Both ends of a gas spring strut need a socket for a 10 mm steel ball; that makes 200,000 a year. Zero is the ball's centre, and the strut's axis runs through it.

The ball's stud leaves at right angles to the axis and tilts up to 15° any way; its neck widens at 32° to the stud's axis, to 10 mm at 8.8 mm from the centre. Thrust of 172 N presses the ball toward the strut.

The strut offers an M5 x 0.8 thread, ending 9 mm from zero. On one end it starts at a 6 mm shoulder at 20.5 mm, on the other at an 11.5 mm boss at 21 mm.

A spring band, 5 x 0.45 mm, keeps the ball in. It wraps the back at 6.9 mm inside radius. Its two ends lie at 45° to the stud, touching the ball on the mouth's side. It slides on from the free end and must come off with a 0.5 x 3 mm screwdriver. Stay within a 20 mm gap; -20 to +80 °C.

PA6-GF30 runs dry on a steel ball and can be moulded in this shape, with slides for the nose and slots, the pocket and the hole.

The pocket is 10.2 mm wide with a round floor; its mouth, 5.8 mm from the centre, is chamfered for the ball and clears the neck at 15°. The M5 hole is tapped to 7.8 mm from the centre, beyond the screw's end, and its core hole leaves 1.5 mm behind the ball's seat. A recess 0.5 mm deep takes the 6 mm shoulder, while the end face meets the boss, so one socket fits both ends.

The band lies in a 5.3 mm groove. Slots at 45° run out across the nose, so the band slides on, and two windows let its ends reach the ball. Their sloping faces wedge the ends under a pull. Two lugs, 1.1 mm high, stop the band from sliding off. Between them a notch, 4 mm wide and 0.95 mm deep, admits the screwdriver. The head is 14.6 mm wide.

The model, in FreeCAD:

```python
"""Ball socket. Ball centre at the origin, shank along +x, mouth toward -y."""

import FreeCAD as App
import Part
from FreeCAD import Vector
from math import cos, radians, sin, sqrt, tan

THREAD_D = 5
THREAD_P = 0.8
BALL_D = 10
SOCKET_L, SHANK_D, SHANK_R = 21, 11.5, 0.8
HEAD_W, NOSE_R, FACE, NOSE_TAPER = 14.6, 7.7, 5.8, 0.3
COLLAR_D, COLLAR_R, CONE_AT, CONE_R = 16, 1, 7, 3
RECESS_D, RECESS_DEPTH = 7.6, 0.5
POCKET_D, MOUTH_CHAMFER = 10.2, 0.5
HOLE_L, TAP_L = 14.4, 13.2
SLOT_W, SLOT_ANGLE, SLOT_FLOOR = 1.2, 45, 5.1  # the angle is to the pocket's axis, and the floor so far from it
SLOT_PLAY, CHEEK_END = 0.25, 1  # room under the clip's end; the cheeks end so far short of the ball's centre
WINDOW_H, WINDOW_END = 10.5, 1  # across both windows; they end so far short of the ball's centre
LUGS_W, LUG_T, LUG_RAMP = 6.4, 0.6, 55  # across both lugs, their top land, and the angle of their lead-in
PRY_W, PRY_DEPTH, PRY_REACH = 4, 0.95, 4  # under the band, for an ISO 2380 screwdriver 0.5 x 3
CLIP_W, CLIP_R, CLIP_PLAY = 5, 6.9, 0.15
CLIP_T = 0.45
CLIP_PRESS = 0.12  # how far its ends would spring into the ball's room
GRIP_R = BALL_D / 2 - CLIP_PRESS
GROOVE = CLIP_W / 2 + CLIP_PLAY  # to each side of the ball's centre
DRAFT = 1  # degrees, on moulded walls

X, Y, Z = Vector(1, 0, 0), Vector(0, 1, 0), Vector(0, 0, 1)


def polygon(points):
    """The closed wire through the points."""
    return Part.makePolygon(points + points[:1])


def revolved(wire, axis):
    """The solid that the wire's face sweeps in a full turn about an axis through the origin."""
    return Part.Face(wire).revolve(Vector(0, 0, 0), axis, 360)


def domed(r, points):
    """The closed wire of a quarter circle from the y axis to the x axis, and on through the points."""
    top, side = Vector(0, r, 0), Vector(r, 0, 0)
    arc = Part.Arc(top, Vector(r / sqrt(2), r / sqrt(2), 0), side)
    return Part.Wire([arc.toShape()] + Part.makePolygon([side] + points + [top]).Edges)


def corner_arc(before, corner, after, r):
    """The arc of radius r that rounds a corner between its two neighbours."""
    u = (before - corner).normalize()
    v = (after - corner).normalize()
    angle = u.getAngle(v) / 2
    trim = r / tan(angle)
    middle = (u + v).normalize() * (r / sin(angle) - r)
    return Part.Arc(corner + u * trim, corner + middle, corner + v * trim)


def on_clip_end(along, out=0.0):
    """The point (y, z) so far along the clip's end from its tip, and so far out from its inner face."""
    slope, r = radians(SLOT_ANGLE), GRIP_R + out
    return along * cos(slope) - r * sin(slope), along * sin(slope) + r * cos(slope)


def slot_profile(grow=0.0):
    """The corners (y, z) of a slot, with its floor and sides moved out by grow."""
    slope = radians(SLOT_ANGLE)
    outer = CLIP_T + SLOT_PLAY + grow
    inner = CLIP_T + SLOT_PLAY - SLOT_W - grow
    floor = SLOT_FLOOR - grow
    inner_start = (floor - (GRIP_R + inner) * cos(slope)) / sin(slope)
    outer_start = (floor - (GRIP_R + outer) * cos(slope)) / sin(slope)
    return [
        on_clip_end(inner_start, inner),
        on_clip_end(COLLAR_D, inner),
        on_clip_end(COLLAR_D, outer),
        on_clip_end(outer_start, outer),
    ]


def clip_slots():
    """The slots for the clip's two ends. They run out across the nose, clear of the pocket; the clip slides on there, spread by their floors."""
    length = GROOVE + COLLAR_D
    grow = length * tan(radians(DRAFT / 2))
    slot = Part.makeLoft([
        polygon([Vector(GROOVE, y, z) for y, z in slot_profile()]),
        polygon([Vector(GROOVE - length, y, z) for y, z in slot_profile(grow)]),
    ], True, True)
    return slot.fuse(slot.mirror(Vector(0, 0, 0), Z))


def clip_groove():
    """The room for the clip's band, round the back of the head."""
    band = Part.makeCylinder(CLIP_R, 2 * GROOVE, Vector(-GROOVE, 0, 0), X)
    room = Part.makeBox(2 * GROOVE, COLLAR_D, 2 * COLLAR_D, Vector(-GROOVE, -CHEEK_END, -COLLAR_D))
    return room.cut(band)


def window_outline(y, grow=0.0):
    """The outline of both windows at y, wider and higher by grow."""
    x, z = (2 * GROOVE + grow) / 2, (WINDOW_H + grow) / 2
    return polygon([Vector(-x, y, -z), Vector(x, y, -z), Vector(x, y, z), Vector(-x, y, z)])


def ball_pocket():
    """The room for the ball: a round floor, a drafted wall and a chamfered mouth. Two windows open it to the slots, and shut the clip's ends in."""
    r = POCKET_D / 2
    mouth = r + FACE * tan(radians(DRAFT))
    depth = FACE - WINDOW_END
    grow = 2 * depth * tan(radians(DRAFT / 2))
    windows = Part.makeLoft([window_outline(-WINDOW_END), window_outline(-FACE, grow)], True, True)
    pocket = revolved(domed(r, [
        Vector(mouth, MOUTH_CHAMFER - FACE, 0),
        Vector(mouth + MOUTH_CHAMFER, -FACE, 0),
        Vector(0, -FACE, 0),
    ]), Y)
    return pocket.fuse(windows)


shank, collar = SHANK_D / 2, COLLAR_D / 2
lugs = revolved(polygon([
    Vector(-GROOVE, shank, 0),
    Vector(-GROOVE, collar, 0),
    Vector(-GROOVE - LUG_T, collar, 0),
    Vector(-GROOVE - LUG_T - (collar - shank) / tan(radians(LUG_RAMP)), shank, 0),
]), X)
lugs = lugs.common(Part.makeBox(COLLAR_D, COLLAR_D, LUGS_W, Vector(-COLLAR_D / 2, 0, -LUGS_W / 2)))

# Domed nose
socket = revolved(domed(NOSE_R, [Vector(NOSE_R - NOSE_TAPER, -FACE, 0), Vector(0, -FACE, 0)]), Y)

# Cheeks beside the mouth, cut back to the collar's cone
cheeks = Part.makeBox(CONE_AT, FACE, COLLAR_D, Vector(0, -1.5 * FACE, -COLLAR_D / 2))
cone = revolved(polygon([
    Vector(CONE_AT + shank, 0, 0),
    Vector(CONE_AT + shank, 2 * shank + CONE_AT, 0),
    Vector(-shank, 2 * shank + CONE_AT, 0),
]), X)
socket = socket.fuse(cheeks).cut(cone)

# Collar and shank
half = [
    Vector(GROOVE, 0, 0),
    Vector(SOCKET_L, 0, 0),
    Vector(SOCKET_L, shank, 0),
    Vector(CONE_AT, shank, 0),
    Vector(CONE_AT + shank - collar, collar, 0),
    Vector(GROOVE, collar, 0),
]
edges = []
start = half[1]
for i, r in enumerate([SHANK_R, CONE_R, COLLAR_R, COLLAR_R / 2], 2):
    arc = corner_arc(half[i - 1], half[i], half[(i + 1) % len(half)], r)
    edges += [Part.LineSegment(start, arc.StartPoint).toShape(), arc.toShape()]
    start = arc.EndPoint
edges += Part.makePolygon([start, half[0], half[1]]).Edges
socket = socket.fuse(revolved(Part.Wire(edges), X))

# Flat face and sides
socket = socket.common(
    Part.makeBox(3 * SOCKET_L, SOCKET_L, HEAD_W, Vector(-1.5 * SOCKET_L, -FACE, -HEAD_W / 2))
)

# The clip's groove and slots
socket = socket.cut(clip_groove()).cut(clip_slots())

# Two lugs keep the band in its groove; between them, the notch for the screwdriver that lifts it
notch = Part.makeBox(
    COLLAR_D, NOSE_R, PRY_W,
    Vector(PRY_REACH - CLIP_W / 2 - COLLAR_D, CLIP_R - PRY_DEPTH, -PRY_W / 2),
)
socket = socket.fuse(lugs).cut(notch).cut(ball_pocket())

# Threaded hole, in a recess
for diameter, depth in [(RECESS_D, RECESS_DEPTH), (THREAD_D, TAP_L), (THREAD_D - THREAD_P, HOLE_L)]:
    socket = socket.cut(Part.makeCylinder(diameter / 2, depth, Vector(SOCKET_L, 0, 0), -X))

result = socket.removeSplitter()
Part.show(result)
```
